A servo's pushrod has to turn a thin metal control flap through ±20°. This lever joins rod and flap. Datum: the hinge axis.
- A fixed 2 mm hinge pin on the datum takes the rod's reaction.
- The rod is 1.5 mm wire with its end bent parallel to the hinge. It connects 15 mm behind and 5 mm above the datum and pushes down or pulls up with up to 50 N.
- The flap's flat underside lies 1.96 mm below the datum. It is 1.57 mm thick at 4.5 mm aft and tapers to 0.6 mm at 23 mm aft. Ahead of 4.5 mm it is cut away for the lever. One end of the flap lies 2 mm beside the lever.
- The lever is bonded to the flap for good and may stand at most 2 mm thick along the hinge.
- Slack at either hole becomes flutter, so keep it small.
- Quantity: 400 a year. Sea air.

A flat plate can do all of this, so I cut it by laser from 1.5 mm 7075. The two holes are drilled afterwards, because they decide the slack: each is 0.05 mm over its pin or wire. Bare 7075 pits in sea air, so the lever is anodised 10 µm thick after drilling, before it is bonded. The film takes about 0.01 mm off each hole, which leaves 0.04 mm of slack.

Bonding the lever to one face of the flap would let the rod peel it off. Instead two jaws grip the flap from above and below, from 4.5 to 15 mm behind the hinge. The slot between them follows the flap's taper with 0.05 mm of adhesive on each side. The slot's mouth is only 1.12 mm high, less than the flap's 1.57 mm front edge, so the lever can't go on from the front: it slides on along the hinge, from the flap's near end. The lower jaw is 3.5 mm deep at its root and thins toward its tip.

Above the slot's front end the lever is 3.5 mm high when measured square to the sloping upper edge. If the flap gave no help, 50 N at 11.2 mm from its middle would bend it with 560 N mm, and 1.5 × 3.5²/6 = 3.1 mm³ gives about 180 MPa. The tightest section is where the lower jaw joins the eye: 2.8 mm from the slot's front end, square to the sloping front edge. When the rod pulls up, this jaw lifts the flap. If it did so alone and only with its tip, 15 mm behind the hinge, it would press with 50 N. At 11.6 mm from the section's middle that makes 580 N mm, and 1.5 × 2.8²/6 = 2.0 mm³ gives about 300 MPa. 7075 carries both: in temper T6 it yields at about 500 MPa.

The part in CadQuery (millimetres):

```python
"""Elevon horn, the flap's lever. Its eye turns on the hinge pin, and its jaws grip the flap from above and below.

x runs aft and y up from the flap's underside. The datum, the hinge axis, lies at x = 17, y = 1.96.
"""

import cadquery as cq

GLUE = 0.1
REAR_CHORD = 80
REAR_HALF = 535
TRAIL_T = 0.6
RAMP = 0.62
REAR_ROWS = [(-22, 8, 7.5, 7, 0), (38, 8, 7.5, 7, 0), (62, 4.8, 2.2, TRAIL_T, 0), (150, 4.4, 2.2, TRAIL_T, 1.4), (330, 3.4, 2.2, TRAIL_T, 1.5), (REAR_HALF + 1, 3.4, 2.2, TRAIL_T, 1.8)]
HINGE_X = 17
STRIP = (466, 14, 0.3)
HINGE_PIN = (2, 12)
HORN_T = 1.5
HORN_HOLE = (32, 7)
HORN_JAWS = (21.5, 32)
JAW_DEPTH = 3.5
HOLE_PLAY = 0.05  # as drilled; 10 µm of anodising leaves 0.04
ROD_WIRE = 1.5
RAMP_SLOPE = (TRAIL_T - REAR_ROWS[-1][2]) / (1 - RAMP) / REAR_CHORD


def ramp_z(x):
    """Height of the flap's straight upper face above its underside."""
    return TRAIL_T + (x - REAR_CHORD / 2) * RAMP_SLOPE


HINGE_Z = ramp_z(HINGE_X) + STRIP[2] / 2

(a, b), (x, z) = HORN_JAWS, HORN_HOLE
horn = (
    cq.Workplane("XY")
    .polyline([
        (HINGE_X, HINGE_Z), (HINGE_X + 0.8, 0.3), (a - 1, -JAW_DEPTH), (a + 2, -JAW_DEPTH), (b, -1.5), (b, -GLUE / 2), (a, -GLUE / 2), (a, ramp_z(a) + GLUE / 2), (b + 2, ramp_z(b + 2) + GLUE / 2),
        (x + 2.5, z), (x - 1, z + 2.3), (HINGE_X, HINGE_Z + 1.6),
    ])
    .close()
    .extrude(HORN_T)
    .moveTo(x, z).circle(2.8).extrude(HORN_T)
    .moveTo(HINGE_X, HINGE_Z).circle(2.2).extrude(HORN_T)
    .moveTo(x, z).circle((ROD_WIRE + HOLE_PLAY) / 2).cutBlind(HORN_T)
    .moveTo(HINGE_X, HINGE_Z).circle((HINGE_PIN[0] + HOLE_PLAY) / 2).cutBlind(HORN_T)
)

result = horn
```
